Design the carrier on which a service robot's battery stands. The pack is 180 mm wide, 110 mm deep and 165 mm high, and weighs 4.8 kg. Its plugs are on the rear face, with their lower edge 71 mm above the pack's base.

The carrier rests on a flat steel block with two M6 threads, 112 mm each side of the pack's middle. A strap 40 mm wide passes over the pack, and its feet share those two screws. Foam pads 6 mm thick and 40 mm high go between the carrier and the pack's front and rear faces, and should be squeezed to 4 mm.

Carrier, strap and pack slide out together through an opening 268 mm wide. The robot brakes and corners at up to 2 m/s². Expect the odd splash. Yearly need: 150.

The strap holds the pack down and sideways, so the carrier only has to support it and stop it moving fore and aft. A channel does both with two bends. It is laser-cut from 2 mm S235, bent and powder coated.

Inside, the channel is 118 mm wide: the 110 mm pack plus 4 mm of squeezed foam on each side. Its walls are 50 mm high over the floor's underside, or 48 mm above the pack's base. That is enough to back the 40 mm pads and stays 23 mm below the plugs.

The floor is 252 mm long. It runs 36 mm past the pack at each end, which gives the strap's feet a seat, and still passes the 268 mm opening with 8 mm to spare on each side. The ends stay open. The two holes are 6.6 mm for M6. At 2 m/s² the pack pushes with only 10 N, so the walls need no ribs.

CAD program (OpenSCAD, mm):

```openscad
// Battery tray.

$fn = 96;

CLEAR_M6 = 6.6;  // clearance hole for an M6 screw
BATTERY_W = 110;
HOLDER_T = 2;
HOLDER_L = 252;
HOLDER_H = 50;
HOLDER_BEND = 2;
STRAP_SCREW_X = 112;
HOLDER_PLAY = 4;
HOLDER_HOLES = [for (x = [-STRAP_SCREW_X, STRAP_SCREW_X]) [x, 0, CLEAR_M6]];
eps = 0.01;

// A rectangle on the x axis with its two lower corners rounded.
module trough(half, height, r) {
    hull() {
        for (x = [-half + r, half - r])
            translate([x, r]) circle(r);
        translate([-half, r]) square([2 * half, height - r]);
    }
}

// Section of a strip bent to a U.
module channel(half, height, t, r) {
    difference() {
        trough(half, height, r + t);
        translate([0, t]) trough(half - t, height - t + eps, r);
    }
}

difference() {
    rotate([90, 0, 90])
        linear_extrude(HOLDER_L, center = true)
            channel(BATTERY_W / 2 + HOLDER_PLAY + HOLDER_T, HOLDER_H, HOLDER_T, HOLDER_BEND);
    for (h = HOLDER_HOLES)
        translate([h[0], h[1], -eps])
            cylinder(d = h[2], h = HOLDER_T + 2 * eps);
}
```
